Needed: 1,200 a year of a side plate for a sprung trailing arm under a cleaning robot. Two stand 84 apart and carry a castor's seat between them.

Datum is the arm's pivot; distances run rearward and upward with the arm level.

- Pivot: a flanged plain bush, 12 outside and 7 long, pressed in.
- Seat: a 5 mm steel plate, its underside 22 up, from 40 to 128 back.
- The castor's fork turns below the seat, its top 10.5 up.
- Travel: 4° down, 10° up. The plate must end both.
- Above, the frame's flat underside lies 92 up.
- A rubber buffer, 20 across, hangs from it down to 62 up; its axis is 108 back, in line with the outer plate of each arm.

At the upper stop each plate takes up to 700 N there, and the seat's rear screws put 460 N on it 115 back. Wet floor, detergent.

The plate joins pivot and seat, and a horn on its top makes both stops, so no separate stop parts are needed on the arm.

The horn's top is cut at 10°, so that it lands flat on the frame at the end of the rise. That land is 16 long; in 5 mm plate, 700 N over 80 mm² is 9 MPa. Its rear edge is cut at 4°, so it stands upright when the arm droops and meets the side of the buffer squarely.

Under the seat the lower edge lies 14 up, clear of the fork. Behind the horn the plate is 21 high. There 460 N acts 19 mm past the horn's root: 8.7 N m, or 24 MPa.

S235, 5 mm, laser-cut, suits that and welds to the seat. The 12 mm bores are reamed in line after welding, since heat would pull a finished pair out of line. The model shows them finished; the laser cuts them at 11.5, to leave the reamer something to take. Bare S235 would rust on a wet floor, so the welded arm is painted, with the bores masked.

The model, in build123d:

```python
"""Side plate of the arm. Its horn meets the frame's underside at the top of the travel, and a rubber buffer at the bottom.

x runs to the rear from the robot's origin and y up from the floor, so the pivot lies at ARM_PIVOT and not at 0, 0.
"""

from build123d import *

BASE_Z = 170
SIDE_CASTOR_Y = 10
ARM_PIVOT = (-74, 78)
ARM_T = 5
ARM_RANGE = (-4, 10)
BUSH_D = 12
Z = Vector(0, 0, 1)
ON = (Align.CENTER, Align.CENTER, Align.MIN)
CUT = Mode.SUBTRACT


def outline(corners, grow=0):
    """A face through corners (u, v) or (u, v, radius)."""
    points = [c[:2] for c in corners]
    turn = sum(a[0] * b[1] - a[1] * b[0] for a, b in zip(points, points[1:] + points[:1]))
    with BuildSketch() as face:
        Polygon(*(points if turn > 0 else points[::-1]), align=None)
        for u, v, radius in (c for c in corners if len(c) > 2):
            fillet(face.vertices().sort_by_distance((u, v, 0))[0], radius)
        if grow:
            offset(amount=grow, kind=Kind.INTERSECTION)
    return face.sketch


def swung(point, about, angle):
    arm = (Vector(point) - Vector(about)).rotate(Axis.Z, angle)
    return about[0] + arm.X, about[1] + arm.Y


def plate(face, thickness, *holes):
    """A flat piece on z = 0. Each set of holes is (diameter, points)."""
    with BuildPart() as part:
        extrude(face, amount=thickness, dir=Z)
        for diameter, points in holes:
            with Locations(*points):
                Cylinder(diameter / 2, thickness, align=ON, mode=CUT)
    return part.part


ARM_HORN = swung((4, BASE_Z), ARM_PIVOT, -ARM_RANGE[1])
DROOPED_HORN_Y = swung(ARM_HORN, ARM_PIVOT, ARM_RANGE[0])[0]

(y, z), back = ARM_PIVOT, SIDE_CASTOR_Y + 44
horn = [(*swung((DROOPED_HORN_Y, 106), ARM_PIVOT, -ARM_RANGE[0]), 8), ARM_HORN, swung((-12, BASE_Z), ARM_PIVOT, -ARM_RANGE[1])]
corners = [(y - 14, z + 16, 12), (y - 14, z - 14, 12), (y + 16, z - 14, 20), (-30, 92, 20), (back, 92, 4), (back, 113, 4), *horn]

result = plate(outline(corners), ARM_T, (BUSH_D, [ARM_PIVOT]))
```
